Two greased spur gears run inside a robot's elbow, close to a belt and three motors. This part keeps the grease with the gears. Origin: the large gear's axis, on the face of the gearbox's mounting boss. Y is up, z toward the elbow's front wall.

- Large gear: 103.5 mm across. Pinion: 43.5 mm, at x = 35.25, y = -61.05. Teeth from z = 6 to 22.5.
- Gearbox: behind the boss, centred on the pinion, held by four M5 button-head screws on a 52 mm circle, their heads 9.5 mm across and 2.75 mm high. The pinion's hub, 26 mm, comes through.
- A belt pulley, 46.6 mm across, must pass through the part along the large gear's axis at assembly.
- A pillar of 18 mm stands at x = 64, y = -26.
- The front wall is at z = 32. Below, it slopes inward: it reaches y = -97 at z = 17 and y = -86 at z = 26. Keep 3 mm from it.
- Grease is renewed from above. 150 a year.

The guard is an open tray round both gears, with the elbow's front wall as its lid. At 150 a year it is milled from 6061-T6 plate, since a moulding tool wouldn't pay. The walls are 4 mm, the floor 2.5 mm and the height 26 mm, which leaves 6 mm to the front wall.

Inside, the radius is 53.5 mm round the large gear, 1.75 mm off its teeth, so grease is carried round. At the pinion it is 31.5 mm, because the gearbox's screw heads must fit inside. Those same four screws hold the guard. The wall is drawn in to pass the pillar with 0.5 mm to spare.

The floor has a 28 mm hole for the pinion's hub and a 48 mm one that lets the pulley through. The second stays partly open afterwards, so the grease must be stiff enough to stay put.

Below y = -78 the wall is only 12 mm high, to clear the sloping casting, which covers that side but for a gap: 4 mm at the bottom, growing to 16 mm at the ends of the low wall. There too the grease must be stiff enough to stay put. An M6 thread at the top takes a grease nipple.

The part in FreeCAD (millimetres):

```python
"""Roll gear guard."""

import math
import FreeCAD as App
import Part
from FreeCAD import Vector

X, Y, Z = Vector(1, 0, 0), Vector(0, 1, 0), Vector(0, 0, 1)
GEARBOX_CIRCLE = 52
ROLL_MODULE = 1.5
ROLL_TEETH = (27, 67)
DRIVE_ANGLE = 30
PILLARS = ((-49, 49), (49, 49), (-66, -20), (64, -26))
PILLAR = 18
DRIVE_PLATE_FOOT = -100
GEAR_GUARD_RADII, GEAR_GUARD_HOLES, GEAR_GUARD_WALL, GEAR_GUARD_FLOOR, GEAR_GUARD_HEIGHT, GEAR_GUARD_CHIN = (53.5, 31.5), (48, 28), 4, 2.5, 26, (-78, 12)
CLEARANCE = {3: 3.4, 4: 4.5, 5: 5.5, 6: 6.6, 8: 9, 10: 11, 16: 17.5}
ROLL_CENTRES = ROLL_MODULE * sum(ROLL_TEETH) / 2


def polar(radius, angle):
    return Vector(radius * math.cos(angle), radius * math.sin(angle), 0)


def ring(centre, circle, count, first=0):
    return [centre + polar(circle / 2, math.radians(first + 360 * k / count)) for k in range(count)]


def drilled(place, d, depth, way=Z):
    """A drill of that diameter, going down from place against way."""
    return Part.makeCylinder(d / 2, depth, place, way * -1)


def outline_round(wheels):
    """The outline round those wheels, each (x, y, radius), taken anticlockwise; a negative radius presses in from outside."""
    outs = []
    for (x, y, r), (x1, y1, r1) in zip(wheels, wheels[1:] + wheels[:1]):
        outs.append(math.atan2(y1 - y, x1 - x) - math.acos((r - r1) / math.hypot(x1 - x, y1 - y)))
    edges = []
    for k, out in enumerate(outs):
        n = (k + 1) % len(wheels)
        x, y, r = wheels[k]
        x1, y1, r1 = wheels[n]
        centre = Vector(x1, y1, 0)
        start, end = Vector(x, y, 0) + polar(r, out), centre + polar(r1, out)
        after = centre + polar(r1, outs[n])
        if r1 > 0:
            sweep = (outs[n] - out) % (2 * math.pi)
        else:
            sweep = -((out - outs[n]) % (2 * math.pi))
        edges.append(Part.LineSegment(start, end).toShape())
        edges.append(Part.Arc(end, centre + polar(r1, out + sweep / 2), after).toShape())
    return Part.Face(Part.Wire(edges))


def prism(face, low, high):
    return face.translated(Z * low).extrude(Z * (high - low))


ROLL_DRIVE = polar(ROLL_CENTRES, math.radians(-90 + DRIVE_ANGLE))
NIPPLE_PLACE = Vector(0, GEAR_GUARD_RADII[0] + GEAR_GUARD_WALL, GEAR_GUARD_HEIGHT / 2 + 1)


def gear_guard_outline(grown=0):
    """Round both gears, drawn in at the pillar beside them."""
    return outline_round([(0, 0, GEAR_GUARD_RADII[0] + grown), (ROLL_DRIVE.x, ROLL_DRIVE.y, GEAR_GUARD_RADII[1] + grown), (*PILLARS[3], grown - GEAR_GUARD_WALL - PILLAR / 2 - 0.5)])


def make_roll_gear_guard():
    """Holds the roll gears' grease in, and off the belt and the motors. Z = 0 lies on the gearbox's mounting boss; the sloping casting covers the side where the wall is low."""
    part = prism(gear_guard_outline(GEAR_GUARD_WALL), 0, GEAR_GUARD_HEIGHT)
    part = part.cut(prism(gear_guard_outline(), GEAR_GUARD_FLOOR, GEAR_GUARD_HEIGHT))
    part = part.cut(Part.makeBox(200, GEAR_GUARD_CHIN[0] - DRIVE_PLATE_FOOT, GEAR_GUARD_HEIGHT - GEAR_GUARD_CHIN[1], Vector(-100, DRIVE_PLATE_FOOT, GEAR_GUARD_CHIN[1])))
    floor = Vector(0, 0, GEAR_GUARD_FLOOR)
    for place, hole in zip((floor, floor + ROLL_DRIVE), GEAR_GUARD_HOLES):
        part = part.cut(drilled(place, hole, GEAR_GUARD_FLOOR))
    for place in ring(floor + ROLL_DRIVE, GEARBOX_CIRCLE, 4, 45):
        part = part.cut(drilled(place, CLEARANCE[5], GEAR_GUARD_FLOOR))
    part = part.cut(drilled(NIPPLE_PLACE + Y, 6, GEAR_GUARD_WALL + 2, Y))
    return part.removeSplitter()


result = make_roll_gear_guard()
Part.show(result)
```
